A camera ball on a drone tilts on a small direct-drive motor. Its cameras and electronics hang low and slightly to the rear, so the motor would have to hold them up whenever the ball looks down.

Datum: the tilt axis at the ball's centre, x forward, z up.

- The counterweight must supply 10.5 kg mm above the axis and 1.3 kg mm ahead of it.
- It fixes to a flat land inside the shell, 73 mm up. Equipment below begins at 50 mm.
- No point may lie further than 82 mm from the centre.
- Magnetic position sensors work nearby.
- Landings reach 3 g.
- Sixty a year; add as little mass as possible.

Least mass means the longest lever, so the weight lies directly under the land, as high as the ball allows. A block 45 × 34 × 12 mm has its centre 67 mm up and 8.5 mm ahead, and its furthest corner is 81 mm from the ball's centre.

In brass it weighs 18.4 cm³ × 8.5 = 156 g. That gives 0.156 × 67 = 10.5 kg mm and 0.156 × 8.5 = 1.3 kg mm, as asked. Aluminium on the same footprint would have to be 57 mm thick and would run into the equipment below. Steel would fit, but it is magnetic and rusts.

It is sawn from flat bar and tumbled, with no holes. Its top is bonded to the land: at 3 g it pulls with 4.6 N on 1,530 mm² of glue, so screws would add nothing.

The part in build123d (millimetres):

```python
"""Trim weight."""

from build123d import *

TRIM_X, TRIM_W, TRIM_Z = (-14, 31), 34, (61, 73)  # the weight that balances the ball on its tilt axis


def block(xs, ys, zs, mode=Mode.ADD, r=0, about=Axis.Z):
    """A block between the given limits; r rounds its edges along one axis."""
    (x0, x1), (y0, y1), (z0, z1) = sorted(xs), sorted(ys), sorted(zs)
    solid = Solid.make_box(x1 - x0, y1 - y0, z1 - z0, Plane((x0, y0, z0)))
    add(solid.fillet(r, solid.edges().filter_by(about)) if r else solid, mode=mode)


def both(v):
    return -v, v


with BuildPart() as part:
    block(TRIM_X, both(TRIM_W / 2), TRIM_Z)

result = part.part
```
